An iron wedge shuts an 80 mm water pipe between two sloping seats. This part covers the wedge and makes it tight. Sizes are from the pipe's axis and the wedge's mid-plane, valve shut.

- Body seats: 16 mm from the mid-plane on the axis, leaning 7°, as cast, then coated 0.25 to 0.40 mm. Below, the wedge meets the bore's floor, radius 40 mm, coated too.
- Iron: sealing faces 11.1 mm from the mid-plane, same lean, but 12.5 mm over some 20 mm of width at the top, where the wedge's head joins; bottom radius 35.1 mm.
- Iron openings: stem tunnel 26.5 mm; nut window 32 × 26.5 mm at height 57.5.
- A 20 mm stem and a nut 28 wide × 22 high must stay free in them while the wedge shifts up to 1.2 mm along the pipe.
- The nut presses with 12 kN.
- Plastic guide shoes on both sides stay bare beyond 45 mm from the stem's axis.
- Tight at 17.6 bar from either side, −10 to 120 °C; no water may reach the iron.
- 3,000 a year.

EPDM stands hot water and takes up the roughness of cast seats. It is injected round the primed iron and vulcanised, so water cannot creep beneath it.

On the sealing faces and the bottom it is 6 mm thick and stands 1.1 mm past the bare seat. Under the coat that becomes 1.35 to 1.5 mm, a squeeze of 22 to 25 per cent. Thinner rubber would be squeezed harder by the same casting error. That happens at the top of each sealing face, where the head's iron stands 1.4 mm further out: the rubber there is 4.6 mm thick and is squeezed 29 to 33 per cent. It seals, but will take a lasting set there first. The sealing faces' edges are rounded to 2 mm.

Elsewhere a 2 mm skin only protects the iron. The tunnel and window are lined with at least 1.5 mm. That leaves a 23.5 mm way, 1.75 mm clear of the stem on each side and widening above the nut. The window is 29 × 23.5 mm and open at both ends along the pipe, so the nut floats.

The nut bears on the lining at about 23 MPa. That is high for rubber, and this is where it will wear.

CAD program (build123d, mm):

```python
"""Wedge jacket."""

from functools import cache
from math import acos, cos, radians, sin, tan
from build123d import *

DRAFT, CAST_R, EDGE_R, WALL = 2, 3, 2, 6
BORE, LENGTH = 80, 180
ROOM_PLAN = (51, 42, 93, 5)
SEAT_T, SEAT_ANGLE, FLARE_R, FLARE_ANGLE = 32, 7, 39.5, 45  # gap between the seats on the axis; floor's flanks
WEDGE_R, WEDGE_Y, SQUEEZE, BEAD, SKIN = 47, 45, 1.1, 6, 2  # rubber is BEAD thick where it seals, less where the head joins, and SKIN thick elsewhere
WEB_T, DISH_R, DISH_DRAFT = 14, 26, 15
SPINE_D, TUNNEL_D, EYE_TAPER, LINING = 39, 23.5, 2, 1.5  # the stem's way is wider than the guides let the wedge shift, and leaves it room to tip
EAR_W, EAR_L, EAR_Z, EAR_H, EAR_CHAMFER = 18, 24, -14, 40, 6
TONGUE_W, TONGUE_ROOT, TONGUE_TIP = 10, WEDGE_Y - SKIN, 52  # the ear's milled end
SHOE_W, SHOE_Y, SHOE_R, SHOE_DRAFT = 15, 54, 1, 0.5
HEAD_W, HEAD_END, HEAD_Y, HEAD_TOP, HEAD_R, HEAD_PLAY = 44, 28, 11.5, 93, 4, 1.5
NUT_W = 28
NUT_H = 22
NUT_Z = 57.5
WINDOW_W, WINDOW_H, WINDOW_R, WINDOW_DRAFT = NUT_W + 1, NUT_H + 1.5, 1.5, 1.5  # the nut floats, so the wedge may shift and tip without bending the stem
DOWN = (Align.CENTER, Align.CENTER, Align.MAX)


def lozenge(middle, end, reach):
    """A plan round a middle circle and two end circles at y = +-reach."""
    turn = acos((middle - end) / 2 / reach)
    x, y = sin(turn) / 2, cos(turn) / 2
    with BuildSketch() as plan:
        with BuildLine():
            for s in (1, -1):
                ThreePointArc((s * middle * x, -middle * y), (s * middle / 2, 0), (s * middle * x, middle * y))
                ThreePointArc((-end * x, s * (reach + end * y)), (0, s * (reach + end / 2)), (end * x, s * (reach + end * y)))
                for side in (1, -1):
                    Line((side * middle * x, s * middle * y), (side * end * x, s * (reach + end * y)))
        make_face()
    return plan.sketch


def both_sides(half):
    """The corners of an outline that is symmetric about its second axis."""
    return half + [(-u, v) for u, v in reversed(half) if u]


def seat_taper(grow):
    """All that lies between the two seat planes, each moved out by grow."""
    with BuildPart() as taper:
        with BuildSketch(Plane.XZ):
            Polygon(*both_sides([(SEAT_T / 2 + grow + z * tan(radians(SEAT_ANGLE)), z) for z in (-BORE * 0.75, LENGTH)]), align=None)
        extrude(amount=BORE, both=True)
    return taper.part


def flare(grow, top):
    """The chamber seen along the pipe: its flanks rise out of the bore's smooth floor."""
    r, a, side = FLARE_R + grow, radians(FLARE_ANGLE), ROOM_PLAN[2] / 2 + WALL
    with BuildSketch() as outline:
        Polygon(*both_sides([(r * sin(a), -r * cos(a)), (side, (side * sin(a) - r) / cos(a)), (side, top)]), align=None)
    return outline.sketch


def head_plan(wider):
    return lozenge(HEAD_W + wider, HEAD_END + wider, HEAD_Y)


def ear_outline():
    """An ear seen along the pipe, with stock at its tip; its foot is cut away to pass the chamber's knee."""
    inner, heel, reach = SHOE_Y - EAR_L, SHOE_Y - EAR_CHAMFER, SHOE_Y + SKIN
    with BuildSketch() as outline:
        Polygon((inner, EAR_Z), (heel, EAR_Z), (reach, EAR_Z + reach - heel), (reach, EAR_Z + EAR_H), (inner, EAR_Z + EAR_H), align=None)
    return outline.sketch


@cache
def wedge_form(bead, skin, draft):
    """The solid wedge, less bead on its sealing faces and skin on the others; its ears are not yet cut to their tongues."""
    grow = SQUEEZE - bead
    with BuildPart() as half:
        with BuildSketch(Plane.YZ):
            add(flare(grow, BORE))
            Circle(BORE / 2 + grow)
            Circle(WEDGE_R - skin, mode=Mode.INTERSECT)
            Rectangle(2 * (WEDGE_Y - skin), LENGTH, mode=Mode.INTERSECT)
        extrude(amount=SPINE_D, taper=draft)
    with BuildPart() as spine:
        with Locations((0, 0, BORE / 2)):
            Cylinder(SPINE_D / 2 - skin, LENGTH / 2, align=DOWN)
        add(half.part, mode=Mode.INTERSECT)
    with BuildPart() as head:
        with BuildSketch(Plane.XY.offset(HEAD_TOP - skin)):
            add(head_plan(-2 * skin))
        extrude(amount=BORE / 2 - SKIN - HEAD_TOP)
        fillet(head.edges().group_by(Axis.Z)[-1], HEAD_R - skin)
        add(seat_taper(-HEAD_PLAY - skin), mode=Mode.INTERSECT)
    with BuildPart() as dish:
        with BuildSketch(Plane.YZ.offset(WEB_T / 2 - skin)):
            Circle(DISH_R + skin)
        extrude(amount=SPINE_D, taper=-DISH_DRAFT)
        fillet(dish.edges().group_by(Axis.X)[0], EDGE_R + skin)
    with BuildPart() as ears:
        with BuildSketch(Plane.YZ):
            add(ear_outline())
            if skin:
                offset(amount=-skin)
            mirror(about=Plane.YZ)
        extrude(amount=EAR_W / 2 - skin, taper=draft)
    with BuildPart() as form:
        add(half.part)
        add(seat_taper(grow), mode=Mode.INTERSECT)
        if not skin:
            fillet(form.faces().sort_by(Axis.X)[-1].edges(), EDGE_R)
        add(dish.part, mode=Mode.SUBTRACT)
        add(spine.part)
        add(ears.part)
        if skin:
            fillet([e for e in form.edges(Select.NEW) if e.bounding_box().max.X > 1], EDGE_R)
        mirror(about=Plane.YZ)
        add(head.part)
        if skin:
            fillet([e for e in form.edges(Select.NEW) if abs(e.center().Y) > HEAD_Y], CAST_R)
    return form.part


def tongue_waste(root):
    """What is taken off both ears, from y = root outward, to leave their tongues."""
    with BuildPart() as waste:
        with BuildSketch():
            Rectangle(LENGTH, LENGTH)
            Rectangle(LENGTH, 2 * root, mode=Mode.SUBTRACT)
            Rectangle(TONGUE_W, 2 * TONGUE_TIP, mode=Mode.SUBTRACT)
        extrude(amount=BORE, both=True)
    return waste.part


def stem_way(lining, low, high):
    """The tunnel under the nut, and the eye that widens over it."""
    r = TUNNEL_D / 2 + lining
    with BuildPart() as way:
        with BuildSketch(Plane.XZ):
            Polygon((0, low), (r, low), (r, NUT_Z), (r + (high - NUT_Z) * tan(radians(EYE_TAPER)), high), (0, high), align=None)
        revolve(axis=Axis.Z)
    return way.part


def nut_window(lining, draft):
    with BuildPart() as window:
        with BuildSketch(Plane.YZ):
            with Locations((0, NUT_Z)):
                RectangleRounded(WINDOW_W + 2 * lining, WINDOW_H + 2 * lining, WINDOW_R + lining)
        extrude(amount=HEAD_W / 2 + 1, both=True, taper=-draft)
    return window.part


@cache
def make_wedge_core():
    with BuildPart() as core:
        add(wedge_form(BEAD, SKIN, DRAFT))
        add(nut_window(LINING, WINDOW_DRAFT), mode=Mode.SUBTRACT)
        add(stem_way(LINING, -BORE, LENGTH), mode=Mode.SUBTRACT)
        add(tongue_waste(TONGUE_ROOT), mode=Mode.SUBTRACT)
    return core.part


@cache
def make_guide_shoe():
    """A channel that grips the ear's iron tongue and slides in the body's groove."""
    with BuildPart() as shoe:
        with BuildSketch(Plane.XY.offset(EAR_Z)) as section:
            with Locations((0, TONGUE_ROOT)):
                Trapezoid(SHOE_W, SHOE_Y - TONGUE_ROOT, 90 - SHOE_DRAFT, align=(Align.CENTER, Align.MIN))
                fillet(section.vertices().group_by(Axis.Y)[-1], SHOE_R)
                Trapezoid(TONGUE_W, TONGUE_TIP - TONGUE_ROOT, 90 - SHOE_DRAFT, align=(Align.CENTER, Align.MIN), mode=Mode.SUBTRACT)
        extrude(amount=EAR_H)
        with BuildSketch(Plane.YZ):
            add(ear_outline())
        extrude(amount=SHOE_W, both=True, mode=Mode.INTERSECT)
    return shoe.part


@cache
def wedge_outside():
    """What the rubber fills, with the core and the shoes' roots still in it."""
    with BuildPart() as outside:
        add(wedge_form(0, 0, 0))
        add(tongue_waste(WEDGE_Y), mode=Mode.SUBTRACT)
        add(nut_window(0, 0), mode=Mode.SUBTRACT)
    return outside.part


@cache
def make_wedge_jacket():
    """Covers all of the core that the shoes leave free. Drawn free: it stands SQUEEZE into the seats and the floor when shut."""
    with BuildPart() as jacket:
        add(wedge_outside())
        add(stem_way(0, -BORE, LENGTH), mode=Mode.SUBTRACT)
        add(make_wedge_core(), mode=Mode.SUBTRACT)
        with PolarLocations(0, 2):
            add(make_guide_shoe(), mode=Mode.SUBTRACT)
    return jacket.part


result = make_wedge_jacket()
```
